I would like one seal to serve two joints on our substation's bushings.

Joint A, three per station, keeps rain out of the roof bushings. A brass cap, 54 mm across with a 28 mm spigot, sits on a porcelain face of 30 mm bore and 60 mm outside.

Joint B, eight per station, keeps oil in the transformer. Porcelains 56 mm across are clamped above and below a steel cover with a 28 mm hole. The upper one has a 26 mm spigot, which passes through the hole and into the lower one's 28 mm bore. There is a seal on each side of the cover.

In both joints the faces end up 3.2 mm apart once the nut is tight. The porcelain seats are ground. Joint B sees mineral oil at up to about 100 °C and 0.34 bar; both must start cold at −45 °C. With 300 stations, that is 3,300 seals a year.

The seal is a flat ring, 28 mm inside, 52 mm outside and 4 mm thick. Closing it to 3.2 mm squeezes it by 20%, which makes up for small unevenness in the ground porcelain without loading it hard.

The 28 mm bore fits the roof cap's spigot, so the ring centres itself there. On the transformer it passes the 26 mm spigot with 1 mm to spare and does not overhang the 28 mm hole. The 52 mm outside lies within both the 54 mm cap and the 56 mm porcelain. The sealing band is 11 mm wide on the roof and 12 mm on the cover.

Nitrile rubber is chosen for the hot mineral oil. The roof joint does not need it, but a single part avoids a mix-up at assembly. How well the rubber still seals at −45 °C is to be tested.

A steel-rule die cuts the ring from 4 mm sheet in one stroke. For a flat shape at 3,300 a year, a mould would bring nothing.

The part in OpenSCAD (millimetres):

```openscad
// Cap gasket.

$fn = 96;

GASKET = 4;
CAP_GASKET = [28, 52];
eps = 0.01;

module ring(bore, d, high) {
    difference() {
        cylinder(d = d, h = high);
        translate([0, 0, -eps])
            cylinder(d = bore, h = high + 2 * eps);
    }
}

ring(CAP_GASKET[0], CAP_GASKET[1], GASKET);
```
